- Carries a motor's torque, 4,400 N m in both directions, from its rotor to a driven hub.
- Datum: the motor's mounting face; "in" is toward the motor.
- Hub: 20-tooth spline, 6/12 pitch, 30°, side fit, 88.9 outside. The shaft ends 124 out, with a 3/4-10 bolt in its end.
- Lip seal: runs on 88.9, 3 out. The pilot plate reaches 19 out.
- Bearings: 90 bore, 30 wide, at 4 to 34 in and 220 to 250 in. They locate the shaft endwise.
- Rotor: internal spline, module 1.75, 59 teeth, 25°, minor diameter 100, from 89 to 165 in; it must float endwise.
- Everything else between the bearings has 108 holes, and the shaft is fitted last, through them.
- The shop can hob the rotor's spline but has no hob for the hub's.
- 600 a year.

Torque is highest for its section at the hub spline's root, 78 mm across: 16 × 4,400 / (π × 0.078³) is 47 MPa. I turn the shaft from 42CrMo4 bar and induction harden it for the splines and the seal's track, then grind journals and seal land.

The rotor's spline is the largest diameter, 106.75 mm, so the finished shaft still passes the 108 mm holes. It is hobbed. The 98.8 mm body on each side is just below the tooth roots and also forms the bearing shoulders.

Hub grooves are ball-milled one by one, with 2 mm root fillets. They run 76 mm from the end and rise out on a 15 mm radius, ending well clear of the pilot plate.

Journals are 90.02 mm, a light press in the bearings. A 3 mm wide relief at each shoulder lets the grinding wheel run out.

The model, in FreeCAD:

```python
"""Shaft. z runs outward from the motor's rear face; the mounting face, the brief's datum, lies at z = STACK_L = 254."""

import FreeCAD as App
import Part
from FreeCAD import Vector
from math import acos, cos, pi, radians, sin, sqrt, tan

HOUSING_L = 76.2
PLATE_T = 12.7
STATOR_L = 76.2
STATOR_Z = HOUSING_L + PLATE_T
STACK_L = 2 * STATOR_Z + STATOR_L
BEARING_W = 30
BEARING_Z = 4
SHAFT_D, SHAFT_OUT, NOSE_D, NOSE_L = 88.9, 124, 82, 6
BODY_D, JOURNAL_D, NECK_W, SHAFT_END_Z, CENTRE_DEPTH = 98.8, 90.02, 3, 4, 6  # journals m5
SHAFT_TIP_Z = STACK_L + SHAFT_OUT
SHOULDER_Z = BEARING_Z + BEARING_W
OUT_TEETH, OUT_ROOT_D, OUT_FILLET, OUT_PLAY, OUT_L, RUN_OUT_R = 20, 78, 2, 0.15, 76, 15
OUT_SPLINE = (25.4 / 6, OUT_TEETH, 30, OUT_ROOT_D, SHAFT_D, OUT_PLAY)  # side fit in an ANSI B92.1 hub, 6/12 pitch, 30 degrees
HUB_MODULE, HUB_TEETH, HUB_ANGLE, HUB_PLAY = 1.75, 59, 25, 0.15  # the rotor's spline
HUB_TIP_D = HUB_MODULE * (HUB_TEETH + 2)
END_TAP_D = 19.05
END_DEPTH = 40
END_SINK_D = 25


def spline_gap(module, teeth, angle, root_d, tip_d, play=0, root_r=0):
    """One gap of an involute spline, on the x axis."""
    pitch_r, pressure = module * teeth / 2, radians(angle)

    def flank(r):
        roll = acos(pitch_r * cos(pressure) / r)
        half = (pi * module / 2 + play) / (2 * pitch_r) + tan(roll) - roll - tan(pressure) + pressure
        return Vector(r * cos(half), r * sin(half), 0)

    def flip(p):
        return Vector(p.x, -p.y, 0)

    root, middle, tip = flank(root_d / 2), flank(pitch_r), flank(tip_d / 2 + 0.5)
    arcs = [(root, middle, tip)]
    if root_r:
        # the fillet touches the straight root and the outside of the flank's circle
        side = Part.Arc(root, middle, tip).toShape().Curve
        x = root.x + root_r
        y = side.Center.y - sqrt((side.Radius + root_r) ** 2 - (x - side.Center.x) ** 2)
        centre = Vector(x, y, 0)
        to_flank = (side.Center - centre).normalize()
        to_corner = (to_flank + Vector(-1, 0, 0)).normalize()
        root = Vector(root.x, y, 0)
        flank_start = centre + to_flank * root_r
        arcs = [(root, centre + to_corner * root_r, flank_start), (flank_start, middle, tip)]

    edges = [Part.Arc(*arc).toShape() for arc in arcs]
    edges.append(Part.LineSegment(tip, flip(tip)).toShape())
    edges += [Part.Arc(*[flip(p) for p in reversed(arc)]).toShape() for arc in reversed(arcs)]
    edges.append(Part.LineSegment(flip(root), root).toShape())
    return Part.Face(Part.Wire(edges))


def shaft_outline():
    """(r, z) from the rear end to the nose."""
    body, journal, tip, front = BODY_D / 2, JOURNAL_D / 2, HUB_TIP_D / 2, STACK_L - SHOULDER_Z
    hub_from, hub_to, rise = STATOR_Z + 1, STATOR_Z + STATOR_L - 1, tip - body
    return [(journal - 1.5, SHAFT_END_Z), (journal, SHAFT_END_Z + 1.5), (journal, SHOULDER_Z), (body, SHOULDER_Z),
            (body, hub_from), (tip, hub_from + rise), (tip, hub_to - rise), (body, hub_to), (body, front), (journal, front),
            (journal, front + BEARING_W), (SHAFT_D / 2, front + BEARING_W + 2), (SHAFT_D / 2, SHAFT_TIP_Z - NOSE_L), (NOSE_D / 2, SHAFT_TIP_Z)]


def polar_array(shape, count):
    """Copies of a shape, evenly spaced around the z axis."""
    return [shape.rotated(Vector(0, 0, 0), Vector(0, 0, 1), i * 360 / count) for i in range(count)]


sink_depth = (END_SINK_D - END_TAP_D) / 2 / tan(radians(30))
profile = [
    (0, SHAFT_END_Z + CENTRE_DEPTH),
    (CENTRE_DEPTH * tan(radians(30)), SHAFT_END_Z),
    *shaft_outline(),
    (END_SINK_D / 2, SHAFT_TIP_Z),
    (END_TAP_D / 2, SHAFT_TIP_Z - sink_depth),
    (END_TAP_D / 2, SHAFT_TIP_Z - END_DEPTH),
    (0, SHAFT_TIP_Z - END_DEPTH),
]
points = [Vector(r, 0, z) for r, z in profile]
shaft = Part.Face(Part.makePolygon(points + points[:1])).revolve(Vector(0, 0, 0), Vector(0, 0, 1), 360)

# reliefs for the grinding wheel
reliefs = [
    Part.makeTorus(JOURNAL_D / 2, NECK_W / 2, Vector(0, 0, z))
    for z in (SHOULDER_Z - NECK_W / 2, STACK_L - SHOULDER_Z + NECK_W / 2)
]
shaft = shaft.cut(reliefs)

hub_gap = spline_gap(HUB_MODULE, HUB_TEETH, HUB_ANGLE, HUB_MODULE * (HUB_TEETH - 2.5), HUB_TIP_D, HUB_PLAY)
hub_groove = hub_gap.translated(Vector(0, 0, STATOR_Z)).extrude(Vector(0, 0, STATOR_L))
shaft = shaft.cut(polar_array(hub_groove, HUB_TEETH))

gap = spline_gap(*OUT_SPLINE, root_r=OUT_FILLET).translated(Vector(0, 0, SHAFT_TIP_Z - OUT_L))
run_out_axis = Vector(OUT_ROOT_D / 2 + RUN_OUT_R, 0, SHAFT_TIP_Z - OUT_L)
run_out = gap.revolve(run_out_axis, Vector(0, -1, 0), 60)
groove = gap.extrude(Vector(0, 0, OUT_L)).fuse(run_out)
shaft = shaft.cut(polar_array(groove, OUT_TEETH))

result = shaft
Part.show(result)
```
